In a robot's forearm this shaft carries one wrist motor's torque past a second motor to a gear room. From the motor's face as zero, the 9 mm motor shaft with a 3 mm key ends at 20 mm; the second motor's flat side runs 8 mm from the axis between 30 and 110 mm, followed by a 14 mm opening in its bracket and, from 126 to 135 mm, a 12 mm bore in the gear room's wall. The second motor's encoder cover begins at 12 mm: it lies 11 mm from the axis, and from 25 to 30 mm it comes in from 9.5 to 8 mm. A 10 × 14 × 3 mm lip seal sits at 135 mm, an 8 × 16 × 5 mm ball bearing at 139 mm, and a wheel of 72 teeth, module 0.5, at 153.5 to 160.5 mm, its axis 21 mm away. A 6 to 1 reduction is wanted, at up to 1.3 N m and 3,400 rpm. The motor must pull off and leave the shaft in place. 2,000 a year.

Shaft and pinion are made as one piece, because 12 teeth of module 0.5 have a root of only 5.25 mm and no room for a bore. It is 16MnCr5, turned against a centre and hobbed. Only the pinion end, seal track included, is case-hardened; the bearing seat and seal track are ground.

Each diameter lets the next part slide on from the pinion end: 7.3 mm over the teeth, 8 mm for the bearing, 10 mm for the seal. The long middle is 10.3 mm, which leaves 2.8 mm beside the second motor and 1.8 mm to each side in the bracket, but only 0.85 mm in the wall's bore.

The motor end is a 15 mm socket, bored 9 mm with a keyway, so the motor plugs in and out along the axis. An M3 set screw holds it. The socket ends at 28 mm, 1.1 mm clear of the encoder cover. The bore runs 5 mm past the keyway, but the keyway is 1.4 mm deeper, and against solid metal a slotting tool couldn't run out and part its chip. So a groove 12.5 mm in diameter and 3 mm wide lies in the bore, from 19 to 22 mm; it clears the keyway's corners, which are 12.2 mm across, and leaves a wall of 1.25 mm.

Between bearing and pinion the neck swells on a 20 mm arc, which the hob clears.

CAD program (build123d, mm):

```python
"""J5 drive shaft. Stations run along z toward the pinion; the motor's face lies at z = 430."""

import math
from dataclasses import dataclass
from build123d import *

LEAD_IN = 0.5  # usual chamfer; this shaft has 0.3
SEAT = 0.01  # k5 under a bearing's inner ring (twice that: m5), N7 round its outer ring
KEYS = {9: (3, 1.8, 1.4), 10: (3, 1.8, 1.4), 14: (5, 3, 2.3), 15: (5, 3, 2.3), 22: (6, 3.5, 2.8), 25: (8, 4, 3.3)}  # DIN 6885, by shaft: width, depth in the shaft, depth in the hub
SIDE = Location(Plane.XZ)  # z to the robot's right, y up


def polar(radius, angle, about=(0, 0)):
    return about[0] + radius * math.cos(math.radians(angle)), about[1] + radius * math.sin(math.radians(angle))


def steps(start, *lengths):
    """Points (d, z) of a stepped contour: from start, each diameter up to its station."""
    stations = [start, *(z for _, z in lengths)]
    return [point for (d, z), before in zip(lengths, stations) for point in ((d, before), (d, z))]


@dataclass
class Round:
    """A turned shape: its outer and inner contour as points (d, z), z rising."""
    outside: list
    inside: list = None
    edge: float = LEAD_IN

    def outline(self):
        """The half section (r, z), its outer corners chamfered."""
        inside = self.inside or [(0, self.outside[0][1]), (0, self.outside[-1][1])]
        ring, out = [Vector(d / 2, z) for d, z in self.outside + inside[::-1]], []
        for a, b, c in zip(ring[-1:] + ring, ring, ring[1:] + ring[:1]):
            u, v = (b - a).normalized(), (c - b).normalized()
            size = min(self.edge, 0.3 * (b - a).length, 0.3 * (c - b).length)
            out += [b - u * size, b + v * size] if b.X > 0 and u.cross(v).Z > 0.99 and size > 0.1 else [b]
        return [(round(p.X, 3), round(p.Y, 3)) for p in out]


@dataclass
class Spur:
    """Involute teeth from station start to end, one of them starting on +x; addendum and profile shift are in modules, and a negative helix is left-handed."""
    module: float
    teeth: int
    start: float
    end: float
    addendum: float = 1
    shift: float = 0
    helix: float = 0
    pressure = 25

    @property
    def pitch(self):
        return self.module * self.teeth / math.cos(math.radians(self.helix))

    @property
    def base(self):
        return self.pitch / math.hypot(1, math.tan(math.radians(self.pressure)) / math.cos(math.radians(self.helix)))

    @property
    def tip(self):
        return self.pitch + 2 * (self.shift + self.addendum) * self.module

    @property
    def root(self):
        return self.pitch + 2 * (self.shift - 1.25) * self.module

    @property
    def backlash(self):
        return 0.015 + 0.0002 * self.pitch

    def wound(self, station):
        """How far the teeth have wound round at that station, in degrees."""
        return math.degrees(2 * (station - self.start) * math.tan(math.radians(self.helix)) / self.pitch)

    def half(self, d):
        """Half a tooth's thickness on that diameter, in radians."""
        pressure, involute = math.radians(self.pressure), lambda a: math.tan(a) - a
        on_pitch = (math.pi / 2 + 2 * self.shift * math.tan(pressure)) / self.teeth - self.backlash / self.pitch
        return on_pitch + involute(math.acos(self.base / self.pitch)) - involute(math.acos(min(self.base / d, 1)))


@dataclass
class Flare:
    """The neck between a pinion and the shoulder at that station. It swells from the root diameter on an arc that stays under the hob, and has a fillet at each end."""
    pinion: Spur
    shoulder: float
    radius: float = 30
    fillet: float = 1

    @property
    def way(self):
        return math.copysign(1, self.shoulder - self.pinion.end)

    @property
    def centres(self):
        """(r, z) of the centres of the first fillet, the arc and the second fillet."""
        r, z = self.pinion.root / 2 - 0.05, (self.pinion.end if self.way > 0 else self.pinion.start) + self.way * self.fillet
        end = self.shoulder - self.way * self.fillet
        return Vector(r + self.fillet, z), Vector(r + self.radius, z), Vector(r + self.radius - math.sqrt((self.radius - self.fillet) ** 2 - (end - z) ** 2), end)


@dataclass(frozen=True)
class Servo:
    """An AC servo motor with brake and encoder: its flange face lies on z = 0 and its shaft points to +z."""
    square: int
    pilot: int
    circle: int
    screw: int
    flange: int
    shaft: int
    shaft_length: int
    body: int
    cap: int
    cap_length: int
    rated: float
    peak: float
    grams: int


SLIM = Servo(48, 38, 56, 4, 6, 9, 20, 80, 40, 18, 0.7, 2.1, 850)  # J5, J6
ROOT_X = 303
FOREARM_END = 574
FOREARM_HALF = (57, 52)  # half its height at the root and at the wrist
FOREARM_CORNER = 40
J5_INPUT = Spur(0.5, 12, 583, 591, 0.8, 0.5)
J5_MOTOR_X = 430
J6_MOTOR_X = 540
WRIST_FAR = 569
J5_INPUT_BLANK = Round(steps(439, (15, 458), (10.3, 560), (10, WRIST_FAR), (8 + SEAT / 2, 575), (J5_INPUT.tip, J5_INPUT.end)), steps(439, (SLIM.shaft, 454), (0, J5_INPUT.end)), 0.3)
J5_INPUT_FLARE = Flare(J5_INPUT, 575, 20)
J5_SET_AT = 445
J5_KEYED_TO, J6_KEYED_TO = (x + SLIM.shaft_length - 1 for x in (J5_MOTOR_X, J6_MOTOR_X))  # the keyways end here, and the bores go on
KEY_GROOVE = (12.5, J5_KEYED_TO, J5_KEYED_TO + 3)  # the slotting tool runs out in it: diameter, from, to


def turn(outline, at=Location(), mode=Mode.ADD):
    """Revolves a half section of points (r, z) about z of that place."""
    with BuildSketch(Plane(at * SIDE)) as half:
        with BuildLine():
            Polyline(*outline, close=True)
        make_face()
    revolve(half.sketch, Axis(at.position, Plane(at).z_dir), mode=mode)


def prism(sketch, z0, z1, at=Location(), mode=Mode.ADD):
    extrude(sketch.moved(at * Pos(0, 0, z0)), z1 - z0, dir=Plane(at).z_dir, mode=mode)


def rods(d, z0, z1, at=Location(), points=((0, 0),), mode=Mode.ADD):
    with BuildSketch() as circles:
        with Locations(*points):
            Circle(d / 2)
    prism(circles.sketch, z0, z1, at, mode)


def box(x0, y0, x1, y1, corner=0.0):
    return polygon([(x0, y0), (x1, y0), (x1, y1), (x0, y1)], corner)


def polygon(points, corner=0.0):
    with BuildSketch() as outline:
        with BuildLine():
            Polyline(*points, close=True)
        make_face()
        if corner:
            fillet(outline.vertices(), corner)
    return outline.sketch


DRAFT = math.tan(math.radians(2))


def teeth(gear):
    """Puts a rim of involute teeth in the place of the blank's rim."""
    step, low, count = 360 / gear.teeth, max(gear.root, gear.base), 3 if gear.teeth > 20 else 8
    sizes, core = [low + (gear.tip - low) * (k / (count - 1)) ** 1.5 for k in range(count)], 0 if gear.helix else 0.45 * gear.root

    def flank(k, side):
        return [polar(d / 2, k * step + side * math.degrees(gear.half(d))) for d in (gear.root, *sizes)]

    with BuildSketch() as rim:
        with BuildLine():
            sides = [(flank(k, -1), flank(k, 1), flank(k + 1, -1)) for k in range(gear.teeth)]
            lines = [pair for up, down, following in sides for pair in (up[:2], (up[-1], down[-1]), down[:2], (down[0], following[0])) if pair[0] != pair[1]]
            curves = [[Vector(p) for p in side[1:]] for tooth in sides for side in tooth[:2]]
            add([Edge.make_line(*pair) for pair in lines] + [Edge.make_spline(curve) if count > 3 else Edge.make_three_point_arc(*curve) for curve in curves])
        make_face()
        if core:
            Circle(core, mode=Mode.SUBTRACT)
    turn([(core, gear.start), (gear.tip, gear.start), (gear.tip, gear.end), (core, gear.end)], mode=Mode.SUBTRACT)
    if gear.helix:
        add(Pos(0, 0, gear.start) * Solid.extrude_linear_with_rotation(rim.face(), (0, 0, 0), (0, 0, gear.end - gear.start), gear.wound(gear.end)))
    else:
        prism(rim.sketch, gear.start, gear.end)


def flared(neck):
    """Turns the neck behind a pinion."""
    (first, centre, second), aside, out = neck.centres, Vector(0, neck.way * neck.fillet), Vector(neck.pinion.tip, 0)
    with BuildSketch(Plane.XZ) as relief:
        with BuildLine():
            down = TangentArc(first - aside, first - Vector(neck.fillet, 0), tangent=(-1, 0))
            swell = TangentArc(down @ 1, second + (second - centre).normalized() * neck.fillet, tangent=down % 1)
            up = TangentArc(swell @ 1, second + aside, tangent=swell % 1)
            Polyline(up @ 1, up @ 1 + out, down @ 0 + out, down @ 0)
        make_face()
    revolve(relief.sketch, Axis.Z, mode=Mode.SUBTRACT)


def keyway(shaft, z0, z1):
    width, _, depth = KEYS[shaft]
    prism(box(0, -width / 2, shaft / 2 + depth, width / 2), z0, z1, mode=Mode.SUBTRACT)


def radial(station, angle=0):
    """A place on a shaft's axis whose z points outward."""
    return Rot(0, 0, angle) * Pos(0, 0, station) * Rot(0, 90, 0)


def forearm_half(x):
    return FOREARM_HALF[0] + (FOREARM_HALF[1] - FOREARM_HALF[0]) * (x - ROOT_X) / (FOREARM_END - ROOT_X)


def flank(x, side, inner, wall=0.0, corner=FOREARM_CORNER):
    """The section of the forearm's right side at x, from y = inner out to side, less a wall."""
    half = lambda y: forearm_half(x) - wall + y * DRAFT / 2
    with BuildSketch() as outline:
        add(polygon([(inner, -half(inner)), (inner, half(inner)), (side + wall, half(side + wall)), (side + wall, -half(side + wall))]))
        fillet(outline.vertices().group_by(Axis.X)[0], corner - wall)
    return outline.sketch


shape = J5_INPUT_BLANK
gear = J5_INPUT
set_at = J5_SET_AT
keyed_to = J5_KEYED_TO
neck = J5_INPUT_FLARE

with BuildPart() as pinion:
    turn(shape.outline())
    keyway(*shape.inside[0], keyed_to)
    rods(*KEY_GROOVE, mode=Mode.SUBTRACT)
    rods(3, 0, 10, radial(set_at, 90), mode=Mode.SUBTRACT)
    if neck:
        flared(neck)
    teeth(gear)

result = pinion.part
```
